A steel column, 300 x 200 mm with 12 mm corner radii, carries a 14 mm flange on its top. The machine above leans far out to one side and tries to bend the flange where it overhangs the column. Four stiffeners, two on each 200 mm wide side, brace that corner; 800 are needed a year.

Take the corner between column side and flange underside as datum.

- The flange overhangs by 60 mm on one side and 150 mm on the other. One piece must suit both.
- Each stiffener stands 80 mm from the column's middle plane. On the short side an M12 thread sits 15 mm out from the column and 33 mm further along the flange; keep clear of it.
- The weld between column and flange runs through the corner and must stay unbroken.
- Worst load: 7 kN down from the flange on each stiffener of the loaded side.

The stiffener joins two welded steel parts, so it is S235 plate, laser-cut and welded in. It reaches 35 mm under the flange, which fits the 60 mm overhang, and 45 mm down the column.

An 8 mm snipe at the inner corner lets the column's own weld pass. The two tips end in 8 mm flats instead of points, so the weld has metal to run onto.

At 10 mm thickness the load acts about 21.5 mm from the column. That gives 7,000 x 21.5 = 150 N m on a 37 x 10 mm joint, or 66 MPa in bending, well under the steel's 235 MPa. The plate's face is 28 mm from the M12 thread's axis, so the thread stays clear. The piece is symmetrical through its thickness and fits all four places.

The model, in FreeCAD:

```python
"""Head gusset."""

import FreeCAD as App
import Part
from FreeCAD import Vector

GUSSET_T = 10

reach, height, snipe = 35, 45, 8
points = [(snipe, 0), (reach, 0), (reach, -snipe), (snipe, -height), (0, -height), (0, -snipe)]
outline = Part.makePolygon([Vector(x, -GUSSET_T / 2, z) for x, z in points + points[:1]])

result = Part.Face(outline).extrude(Vector(0, GUSSET_T, 0))
Part.show(result)
```
